A walking robot's foot is a light aluminium frame that should touch the carpet only at its four corners. Design the contact piece for one corner.

The frame's underside has a recess at each corner, 32 × 30 mm, 0.5 mm deep, with corners of 8 mm radius. Only 1 mm of metal is left above it. The frame must ride clear of the floor, but by no more than 2 mm, because the leg's height is set.

In the worst step one corner carries the robot's whole weight, 56 N, while the foot also pushes sideways. The piece wears and will be replaced by hand. Quantity: 16 a year.

Grip and wear point to rubber, and a flat piece can be laser-cut from sheet without a mould. It is glued into the recess.

At 1.5 mm thick, it sits 0.5 mm deep and stands 1 mm proud. That keeps the frame off the floor within the 2 mm allowed, and a thin pad squirms little under the foot. The recess's edge helps the glue against sideways push.

The outline is 31.6 × 29.6 mm with 8 mm corners, which leaves 0.2 mm all round for glue and for the scatter of cut rubber. Its area is about 880 mm², so 56 N presses with 0.06 MPa, and the full face of the pad backs the thin metal above it. All four corners of a foot take the same piece.

The part in CadQuery (millimetres):

```python
"""Sole."""

import cadquery as cq

SOLE_T = 1
SOLE_PAD = (32, 30)
SOLE_R = 8
SOLE_SUNK = 0.5
SOLE_PLAY = 0.4


def pad(x, y, t, r=2):
    return (
        cq.Workplane("XY")
        .box(x, y, t, centered=(True, True, False))
        .edges("|Z")
        .fillet(r)
    )


result = pad(*(size - SOLE_PLAY for size in SOLE_PAD), SOLE_T + SOLE_SUNK, SOLE_R)
```
